Press tools bolt to this plate at the end of a 10 kN ram. Datum: the ram flange's face, on the axis.

- Flange: 65 across, with a centring bore 25 x 4, six M6 threads on a 50 circle at 0° and every 60°, and a 4 mm pin at radius 18, 10°, standing 5 proud. The threads are reached only from the tool's side.
- Tools: two rows at x = -40 and x = 47. In each row, M8 screws at y = ±51.5 and 8 mm dowels at y = ±31. Tool backs are relieved 70 across and 8 deep round the axis.

Tools weigh up to 10 kg and push or pull with 10 kN, 11 kN at peak, through those rows, with up to 800 N sideways. The plate moves with the ram, so it should be light. Tools are changed by hand in a dry hall. 300 a year.

A flat plate spreads the small flange circle out to the tool's rows. I mill it from 6061-T6, a third of steel's weight, 20 mm thick.

The worst bending comes with half the peak force at y = 51.5: 5,500 N x 51.5 mm = 283 N m. The middle section, 105 wide less two 6.6 mm holes, then bears 46 MPa, far below the alloy's yield of about 240 MPa.

The outline is a plain 105 x 128, and the plate weighs 0.70 kg. It stops at y = ±64, which leaves 8.5 mm of metal between the M8 threads and the ends. Carried on to y = ±94.5, even at a width of only 74.5 mm, the ends would add 0.25 kg and hold no screw or dowel. A pilot 24.96 across and 3.5 high enters the flange's bore without touching its floor, and a blind hole takes the pin.

The six M6 heads stand on the surface, inside the tool's relief, so the plate keeps its full thickness under them. The M8 threads and dowel holes go right through. Edges are broken 0.3 mm and the outer corners rounded 0.5 mm, because people handle the plate.

The part in build123d (millimetres):

```python
"""Tool plate."""

import math
from build123d import *

EDGE = 0.5  # lead-in chamfer
PLATE_EDGE, PLATE_ROUND = 0.3, 0.5  # the plate is handled: its edges are broken and its upright outer corners rounded
SLIP = 0.04  # off a pilot's diameter
CLEAR = {4: 4.5, 6: 6.6, 8: 9, 10: 10.5}  # clearance holes
SIX = [60 * k for k in range(6)]
PIN_D = 4
PIN_L = 10
PIN_ROOM = 1
PIN_DEPTH = PIN_L / 2 + PIN_ROOM
TIP_SIDE = -60  # how far the ram flange is turned as fitted; it only gives the pin's place in the flange's own frame, not in this plate
TOOL_CIRCLE = 50
DOWEL_D = 8
TOOL_SEAT_D = 25
TOOL_SEAT_H = 4
TOOL_PIN_R = 18
TOOL_PIN_SIDE = 10
TOOL_X0, TOOL_X1, TOOL_W, TOOL_T = -49.5, 55.5, 128, 20
TOOL_PILOT_H = TOOL_SEAT_H - 0.5
TOOL_ROWS = (-40, 47)
TOOL_TAPS = [(x, y) for x in TOOL_ROWS for y in (-51.5, 51.5)]
TOOL_DOWELS = [(x, y) for x in TOOL_ROWS for y in (-31, 31)]


def polar(r, angle):
    return r * math.cos(math.radians(angle)), r * math.sin(math.radians(angle))


def circle_of(d, angles):
    return [polar(d / 2, a) for a in angles]


def at_height(points, z):
    return [(x, y, z) for x, y in points]


def from_below(points, z):
    return [Location((x, y, z), (180, 0, 0)) for x, y in points]


def broken(corners):
    """The closed outline (radius, z) through these corners, with their chamfers."""
    points, outline = [(c[0] / 2, c[1]) for c in corners], []
    for k, (p, corner) in enumerate(zip(points, corners)):
        for q in (points[k - 1], points[(k + 1) % len(points)]) if len(corner) > 2 else ():
            share = corner[2] / math.dist(p, q)
            outline.append((p[0] + (q[0] - p[0]) * share, p[1] + (q[1] - p[1]) * share))
        if len(corner) == 2:
            outline.append(p)
    return outline


def half_section(outside, inside=None):
    inside = inside or [(0, outside[0][1]), (0, outside[-1][1])]
    with BuildSketch(Plane.XZ) as section:
        Polygon(*broken(outside + inside[::-1]), align=None)
    return section.sketch


def bored(d, length, edge=EDGE, far_edge=True):
    """A hole from z = 0 down with its mouths chamfered."""
    far_end = [(d + 2 * edge, -length), (d, edge - length)] if far_edge else [(d, -length)]
    with BuildPart() as hole:
        revolve(half_section([*far_end, (d, -edge), (d + 2 * edge, 0)]), Axis.Z)
    return hole.part


TOOL_PIN, FLANGE_TOOL_PIN = circle_of(2 * TOOL_PIN_R, (TOOL_PIN_SIDE, TOOL_PIN_SIDE - TIP_SIDE))

with BuildPart() as plate:
    with BuildSketch() as outline:
        with Locations(((TOOL_X0 + TOOL_X1) / 2, 0)):
            Rectangle(TOOL_X1 - TOOL_X0, TOOL_W)
        fillet(outline.vertices(), PLATE_ROUND)
    extrude(amount=TOOL_T)
    chamfer(plate.edges().group_by(Axis.Z)[0] + plate.edges().group_by(Axis.Z)[-1], PLATE_EDGE)
    revolve(half_section([(TOOL_SEAT_D - SLIP, -TOOL_PILOT_H, 0.3), (TOOL_SEAT_D - SLIP, 0)]), Axis.Z)
    with Locations(*circle_of(TOOL_CIRCLE, SIX)):
        Hole(CLEAR[6] / 2)
    with Locations(*from_below([TOOL_PIN], 0)):
        Hole(PIN_D / 2, PIN_DEPTH)
    for holes, d in ((TOOL_TAPS, 8), (TOOL_DOWELS, DOWEL_D)):
        with Locations(*at_height(holes, TOOL_T)):
            add(bored(d, TOOL_T, PLATE_EDGE), mode=Mode.SUBTRACT)

result = plate.part
```
